In the pedestal of a small robot arm, a cable harness lies in a loop round the swing drive and rolls as the arm swings 165° each way. It needs a smooth, greased channel between itself and the rough casting.

Heights are from the casting's flat deck, radii from the swing axis.

- Outer wall: radius 84.5 mm. Inner tower: radius 53.5 mm, up to the drive's seat at 58.5 mm. Both have 2 mm chamfers at the root.
- The deck ends on a straight line 59.5 mm behind the axis.
- A turning plate passes at 111 mm.
- Three M3 threads in the deck at radius 68.5 mm, at 0° (front) and ±130°.
- The harness is 21.4 mm wide and 13 mm high, centred on radius 68.5 mm. Its fixed leg enters from behind at 9 mm; its moving leg runs at 93 mm.
- Warm, sometimes damp air.
- 2,000 a year.

The channel must be slippery, stay clear of the plate and never snag the moving leg. I mould it in PA6, which slides well with grease. A 2.5 mm wall leaves about 23 mm between the walls at the floor for the 21.4 mm harness.

PA6 swells in damp air, so the outer rim has 1 mm of room at the top and more below. The lower corners have 3.5 mm radii, which clear the casting's chamfers. The outer wall is 107 mm high, 4 mm short of the plate. The inner wall stops at 55 mm, below the drive's seat.

The rear is open only up to 63 mm, enough for the fixed leg. Above that the wall is closed all round, because the moving leg passes there. The wall's ends at the opening are chamfered. Three countersunk holes keep the screw heads under the floor's surface. Half a degree of draft lets the deep channel leave the mould.

The part in build123d (millimetres):

```python
"""Trough liner."""

import math
from functools import cache
from typing import NamedTuple
from build123d import *

DRAFT = 1
CLEAR = {2.5: 2.9, 3: 3.4, 4: 4.5, 5: 5.5, 6: 6.6, 8: 9}
SUNK_HEAD = (6.72, 1.86)      # ISO 10642 M3


class Reducer(NamedTuple):
    """Strain-wave unit with crossed-roller bearing, lip seal and an O-ring in each face; z = 0 is its output face, the input is at -z."""
    name: str
    flange: float
    flange_t: float
    nose: float
    length: float
    recess: float
    pcd: float
    holes: int
    screw: float
    out: float
    out_t: float
    out_pcd: float
    out_holes: int
    out_screw: float
    wave: float
    shaft: float
    seat: float
    tip: float
    grams: tuple


SIZE_25L = Reducer("strain wave reducer size 25, 120:1, with large crossed-roller bearing (258 N m of tilt) and seals", 107, 37, 86, 46, 84, 96, 10, 5, 80, 20, 60, 8, 8, 61, 14, 26, 5,
                   (1250, 560, 160))
PEDESTAL_R = 89.5
DECK_Z = 57
DECK_REAR = -59.5
LINER_WALL, LINER_TOP, LINER_HUB_H, LINER_SCREW_ANGLES = 2.5, 164, 55, (0, 130, -130)      # plastic liner of the trough
TROUGH_WALL, LINER_ROOM = 5, 1      # the pedestal's wall above the deck, and the room in which the liner swells, warm and damp
LINER_MOUTH_H, LINER_MOUTH_Y = 63, 56      # its mouth lets the fixed leg in; the wall's ends are chamfered back to LINER_MOUTH_Y
TROUGH_R = 68.5


def top(z, x=0, y=0):
    return Plane((x, y, z), (1, 0, 0), (0, 0, 1)).location


def far(y, x=0, z=0):
    """A face at y that looks toward -Y; its own x and y are the part's x and z."""
    return Plane((x, y, z), (1, 0, 0), (0, -1, 0)).location


def polar(radius, angle):
    return radius * math.cos(math.radians(angle)), radius * math.sin(math.radians(angle))


def revolved(profile):
    """A solid of revolution about z from (r, z) points."""
    return Solid.revolve(Face(Wire.make_polygon([(r, 0, z) for r, z in profile])), 360, Axis.Z)


def outline(points, radius=0):
    shape = Face(Wire.make_polygon([(u, v, 0) for u, v in points]))
    shape = shape if shape.normal_at().Z > 0 else Face(Wire.make_polygon([(u, v, 0) for u, v in reversed(points)]))
    return shape.fillet_2d(radius, shape.vertices()) if radius else shape


class Moulding(NamedTuple):
    """The cavity forms the outside and the holes, the core forms the room."""
    outside: Solid
    room: Solid
    holes: list


def moulded(moulding):
    with BuildPart() as part:
        add(moulding.outside)
        add([moulding.room, *moulding.holes], mode=Mode.SUBTRACT)
    return part.part


def countersink(grip):
    """Room for an M3 countersunk screw; z = 0 is the face, and the head lies 0.1 under it."""
    r, hole = SUNK_HEAD[0] / 2, CLEAR[3] / 2
    return revolved([(0, -grip), (hole, -grip), (hole, hole - r - 0.1), (r + 0.1, 0), (r + 0.1, 0.5), (0, 0.5)])


def liner_screws(z):
    return [top(z, *polar(TROUGH_R, a)) for a in LINER_SCREW_ANGLES]


@cache
def trough_liner_moulding():
    """A greased channel in which the harness's loop rolls; z = 0 lies on the deck, +X is the front. It opens low down at the rear, and is closed all round where the moving leg runs."""
    h, w, slope = LINER_TOP - DECK_Z, LINER_WALL, math.tan(math.radians(DRAFT / 2))
    rim, hub = PEDESTAL_R - TROUGH_WALL - LINER_ROOM, SIZE_25L.flange / 2 + 0.9

    def channel(inset, points):
        shape = outline([(hub + inset, inset), (rim - slope * h - inset, inset), (rim - inset, h), *points])
        return Solid.revolve(far(0) * shape.fillet_2d(3.5 - inset, shape.vertices().group_by(Axis.Y)[0]), 360, Axis.Z)

    crest = hub - slope * LINER_HUB_H
    outside = channel(0, [(hub - slope * h, h)])
    room = channel(w, [(rim - w, h + 1), (hub - slope * h, h + 1), (hub - slope * h, h), (crest, LINER_HUB_H), (crest + w, LINER_HUB_H)])
    jamb = [(-2 * rim, rim), (DECK_REAR, rim), (DECK_REAR, LINER_MOUTH_Y), (DECK_REAR + 5, LINER_MOUTH_Y), (DECK_REAR, LINER_MOUTH_Y - 8)]
    mouth = top(-1) * Solid.extrude_taper(outline([*jamb, *[(x, -y) for x, y in reversed(jamb)]]), (0, 0, LINER_MOUTH_H + 1), DRAFT / 2)
    return Moulding(outside, room.fuse(*[p * countersink(w) for p in liner_screws(w)]), [mouth])


@cache
def make_trough_liner():
    return moulded(trough_liner_moulding())


result = make_trough_liner()
```
